- Surrounds a pool robot's propeller, lets water in from the sides and leads it to the outlet. It also guards fingers: a 12 mm test finger mustn't reach the blades.
- Datum: front face of the motor plate, on the shaft's axis; mm.
- Motor plate: a raised rim, 63.3 diameter and 2 high, centres the piece. Four 3.5 screws on radius 35.5, at 45°.
- Propeller: 54.4 diameter, from 19.5 to 33.5, with its shaft ending at 40.
- Outlet: a 62 hole in the hood's wall, which starts at 54.5.
- Flow: 10 m³/h at 5 kPa.
- Chlorinated water, in the dark inside the hood.
- Two per robot, 60,000 a year.

The duct does three jobs in one ABS moulding; inside the hood there is no sun to call for a dearer plastic.

A foot ring takes the screws. From it, 20 bars lead to a tube round the propeller. The gaps are 16 long and 7.6 wide at most, so the test finger stays out. Together they open some 2,300 mm², nearly as much as the tube's bore, so they hardly throttle the flow.

The tube's bore is about 56 mm, 0.9 a side over the blades. Behind the propeller four vanes, 8 deep, stand 11.2 apart and leave gaps of about 10 mm.

The bars lean inward and are widest where the mould halves meet. The halves can so shut on leaning flats between them, and no slides are needed.

The tube ends at 53.5, 1 mm short of the hood's wall. That spares it a fit with the hood, at the price of some leakage.

The part in FreeCAD (millimetres):

```python
"""Pump duct."""

import math

import FreeCAD as App
import Part
from FreeCAD import Vector

DRAFT = 1  # usual draft, degrees
SKIN = 2.5  # the foot ring and the tube's wall
PORT_SCREW_R = 35.5
MOTOR_PLATE_T = 3.5
DUCT_R, DUCT_FOOT_R, DUCT_FROM, DUCT_TO, GUARD_BARS = 28, 31.8, 22, 57, 20
VANES, VANE_PITCH, VANE_L = 4, 11.2, 8
CLEAR = 3.9

PORT_SCREW_ANGLES = (45, 135, 225, 315)
ORIGIN, Z = Vector(0, 0, 0), Vector(0, 0, 1)


def tan(angle):
    return math.tan(math.radians(angle))


def polygon_face(points):
    return Part.Face(Part.makePolygon(points + points[:1]))


def turned(*points):
    """An outline of (radius, z), turned about Z."""
    return polygon_face([Vector(r, 0, z) for r, z in points]).revolve(ORIGIN, Z, 360)


def post(d, h, draft=DRAFT):
    """A round post, d across at its foot, that narrows toward its top."""
    return Part.makeCone(d / 2, d / 2 - h * tan(draft), h)


def at_screws(shape):
    """A copy of the shape at each of the four screws."""
    shape = shape.translated(Vector(-PORT_SCREW_R, 0, 0))
    return [shape.rotated(ORIGIN, Z, a) for a in PORT_SCREW_ANGLES]


def eared(r, h):
    """A disc with an ear at each of the four screws."""
    # the seams of the disc and the ears lie where they overlap
    disc = post(2 * r, h).rotated(ORIGIN, Z, PORT_SCREW_ANGLES[0])
    return disc.fuse(at_screws(post(9, h))).removeSplitter()


DUCT_START, DUCT_END = DUCT_FROM - MOTOR_PLATE_T, DUCT_TO - MOTOR_PLATE_T


def guard_bar():
    """It leans inward, and is widest where the mould parts."""
    def section(z, inner, widest, outer):
        half = [(inner, 1.1), (widest, 1.25), (outer, 0.8)]
        points = [Vector(r, -w, z) for r, w in half] + [Vector(r, w, z) for r, w in reversed(half)]
        return Part.makePolygon(points + points[:1])
    return Part.makeLoft([section(SKIN - 1, DUCT_FOOT_R + 0.1, DUCT_FOOT_R + 0.3, DUCT_FOOT_R + 2.5),
                          section(DUCT_START + 5, DUCT_R + 2, DUCT_R + 2.6, DUCT_R + 4.4)], True, True)


def vane(x):
    """A vane across the tube, that narrows downward."""
    top, bottom = 1.4 / 2, 1.4 / 2 - VANE_L * tan(DRAFT)
    y = -(DUCT_R + 2)
    profile = polygon_face([Vector(x - top, y, DUCT_END), Vector(x + top, y, DUCT_END),
                            Vector(x + bottom, y, DUCT_END - VANE_L), Vector(x - bottom, y, DUCT_END - VANE_L)])
    return profile.extrude(Vector(0, 2 * DUCT_R + 4, 0))


def make_pump_duct():
    """Built on the motor plate: a foot ring, the guard's bars, and the tube round the propeller."""
    foot = eared(DUCT_FOOT_R + 3, SKIN)
    foot = foot.cut(Part.makeCylinder(DUCT_FOOT_R, SKIN))
    for hole in at_screws(Part.makeCylinder(CLEAR / 2, SKIN)):
        foot = foot.cut(hole)

    bar = guard_bar()
    bars = [bar.rotated(ORIGIN, Z, i * 360 / GUARD_BARS) for i in range(GUARD_BARS)]

    tube = turned((DUCT_R + 1, DUCT_START), (DUCT_R + SKIN + 0.2, DUCT_START), (DUCT_R + SKIN - 0.3, DUCT_END), (DUCT_R - 0.3, DUCT_END),
                  (DUCT_R + 0.2, DUCT_START + 1.5))

    bore = Part.makeCylinder(DUCT_R + 1, DUCT_END)
    vanes = [vane((i - (VANES - 1) / 2) * VANE_PITCH).common(bore) for i in range(VANES)]

    return tube.fuse(vanes).fuse(bars + [foot]).removeSplitter()


result = make_pump_duct()
Part.show(result)
```
